Closes the blades of a suction fan in a window cleaning robot and turns with them at about 22,000 rpm. Heights are from the glass, radii from the fan's axis, in mm.
- Impeller above, of glass-filled PBT, radius 34. Its eleven equal blades follow an arc through (17.5, 0°), (24.75, 28.6°) and (32.4, 52°), given as radius and angle. They are 1.1 to 1.2 thick at the free edge.
- Those edges lie on a cone: z 42.1 at radius 16.5, z 46.1 at radius 34. The joint must be permanent.
- A fixed collar, radius 13.5, stands in the air inlet from z 36 to 38.6. Little air may run back past it.
- Fixed funnel below: radius 17 at z 36, 18.5 at z 39, 37.6 at z 43.5. A flat floor at z 36 joins it to the collar.
- Pressure 2.4 kPa; damp air.
- 60,000 a year.

A permanent joint with a PBT impeller is easiest in the same plastic, so this is glass-filled PBT too, injection moulded and welded on by ultrasound.

The inner face lies 0.4 mm above the blades' edges. Eleven grooves take the edges in, with about 0.05 mm to spare on each side: they set the angle between the two parts and hold the melt. On a flat floor, nothing would gather the ultrasound under the flat edges to start the melt: the weld would be patchy, and the joint not surely permanent. So a pointed ridge runs along each groove's floor, 0.3 mm high and 0.35 mm wide at its foot. The edges enter the grooves by 0.1 mm before they touch it. Of the ridge's section, 0.053 mm², 0.04 mm² finds room beside the edge as it melts; the rest stays under the edge as a film of about 0.01 mm.

The wall is 1.5 mm throughout, which keeps the mass at the rim low and leaves about 2 mm to the funnel's side. From the cone it bends on a 3 mm radius into a short neck, 28 mm across inside. This reaches down to z 36.8, 0.8 mm above the funnel's floor, and overlaps the fixed collar by 1.8 mm, with a gap of 0.5 mm. Air that would run back from the rim to the inlet must pass that gap.

CAD program (FreeCAD, mm):

```python
"""Impeller shroud. The blades' edges lie in its grooves, and are welded there by ultrasound."""

import math
import FreeCAD as App
import Part
from FreeCAD import Vector

IMPELLER_R = 34
IMPELLER_Z = 51
IMPELLER_T = 1.5
BLADES, BLADE_T, BLADE_IN_R, BLADE_WRAP, BLADE_SUNK = 11, 1.3, 17.5, 52, 0.4
RIDGE_H, RIDGE_W = 0.3, 0.35  # on the grooves' floors: it gathers the ultrasound, and melts
SHROUD = [(IMPELLER_R, 46.5, 0), (16.5, 42.5, 3), (14, 39, 3), (14, 36.8, 0)]  # its inner face, down to the eye


def lean(height, angle):
    return abs(height) * math.tan(math.radians(angle))


def polar(r, angle):
    return Vector(r * math.cos(math.radians(angle)), r * math.sin(math.radians(angle)), 0)


def drafted(outline, z0, z1, angle):
    """A prism that narrows from z0 to z1. outline(inset) draws its section."""
    wires = [outline(inset).translated(Vector(0, 0, z)) for z, inset in ((z0, 0), (z1, lean(z1 - z0, angle)))]
    return Part.makeLoft(wires, True, True)


def profile(corners):
    """A face in the XZ plane through corners (radius, height) or (radius, height, rounding)."""
    points = [Vector(c[0], 0, c[1]) for c in corners]
    ends, arcs = [], []
    for i, c in enumerate(corners):
        p = points[i]
        if len(c) > 2 and c[2] > 0:
            a = (points[i - 1] - p).normalize()
            b = (points[(i + 1) % len(points)] - p).normalize()
            half = a.getAngle(b) / 2
            reach = c[2] / math.tan(half)
            middle = p + (a + b).normalize() * (c[2] / math.sin(half) - c[2])
            ends.append((p + a * reach, p + b * reach))
            arcs.append(Part.Arc(ends[-1][0], middle, ends[-1][1]).toShape())
        else:
            ends.append((p, p))
            arcs.append(None)
    edges = []
    for i, arc in enumerate(arcs):
        edges.append(Part.LineSegment(ends[i - 1][1], ends[i][0]).toShape())
        if arc:
            edges.append(arc)
    return Part.Face(Part.Wire(edges))


def turned(corners):
    """The solid that a profile of (radius, height) gives about z."""
    return profile(corners).revolve(Vector(0, 0, 0), Vector(0, 0, 1), 360)


def inset_line(corners, t):
    """An outward-facing line of (radius, height, rounding), moved into the material by t."""
    ways = [Vector(b[0] - a[0], b[1] - a[1], 0).normalize() for a, b in zip(corners, corners[1:])]
    moved = []
    for c, a, b in zip(corners, [ways[0], *ways], [*ways, ways[-1]]):
        shift = Vector(-a.y - b.y, a.x + b.x, 0) * (t / (1 + a.dot(b)))
        rounding = c[2] and max(c[2] - t * math.copysign(1, a.cross(b).z), 0.5)
        moved.append((c[0] + shift.x, c[1] + shift.y, rounding))
    return moved


def spine():
    """The arc that a blade follows."""
    return Part.Arc(polar(BLADE_IN_R, 0), polar((BLADE_IN_R + IMPELLER_R) / 2 - 1, 0.55 * BLADE_WRAP), polar(IMPELLER_R - 1.6, BLADE_WRAP)).toShape()


def along_spine(k):
    """The point and the direction at the fraction k of the spine."""
    arc = spine()
    u = arc.FirstParameter + k * (arc.LastParameter - arc.FirstParameter)
    return arc.valueAt(u), arc.tangentAt(u).normalize()


def slot(thickness):
    """A round-ended outline about the spine."""
    h = thickness / 2
    centre = spine().Curve.Center
    (start, start_way), (middle, _), (end, end_way) = [along_spine(k) for k in (0, 0.5, 1)]
    outer = [p + (p - centre).normalize() * h for p in (start, middle, end)]
    inner = [p - (p - centre).normalize() * h for p in (start, middle, end)]
    return Part.Wire([
        Part.Arc(outer[0], outer[1], outer[2]).toShape(),
        Part.Arc(outer[2], end + end_way * h, inner[2]).toShape(),
        Part.Arc(inner[2], inner[1], inner[0]).toShape(),
        Part.Arc(inner[0], start - start_way * h, outer[0]).toShape(),
    ])


def blade(thickness):
    """One backward-curved blade, thinning toward the shroud."""
    return drafted(lambda i: slot(thickness - 2 * i), IMPELLER_Z, SHROUD[1][1] - 1, 0.7)


def ridge():
    """A pointed ridge along a groove's floor. It reaches as far below the floor as above it."""
    (r0, z0, _), (r1, z1, _) = SHROUD[:2]
    sections = []
    for k in range(11):
        at, along = along_spine(k / 10)
        floor = z1 - BLADE_SUNK + (math.hypot(at.x, at.y) - r1) * (z0 - z1) / (r0 - r1)
        across = Vector(-along.y, along.x, 0)
        corners = [at + across * x + Vector(0, 0, floor + y)
                   for x, y in ((-RIDGE_W, -RIDGE_H), (RIDGE_W, -RIDGE_H), (0, RIDGE_H))]
        sections.append(Part.makePolygon([*corners, corners[0]]))
    return Part.makeLoft(sections, True, True)


def under_shroud(t):
    """All that lies more than t under the shroud's cone."""
    (r0, z0, _), (r1, z1, _) = SHROUD[:2]
    return turned([(0, 30), (2 * r0 - r1, 30), (2 * r0 - r1, 2 * z0 - z1 - t), (0, z1 - t - r1 * (z0 - z1) / (r0 - r1))])


def around(shape):
    """A copy of shape for each blade."""
    return [shape.rotated(Vector(0, 0, 0), Vector(0, 0, 1), i * 360 / BLADES) for i in range(BLADES)]


grooves = Part.Compound(around(blade(BLADE_T + 0.1)))
grooves = grooves.cut(under_shroud(BLADE_SUNK))
grooves = grooves.cut(around(ridge()))
outside = inset_line(SHROUD, IMPELLER_T)
shroud = turned([*SHROUD, *outside[:0:-1], (IMPELLER_R, SHROUD[0][1] - IMPELLER_T)])
shroud = shroud.cut(grooves)

result = shroud
Part.show(result)
```
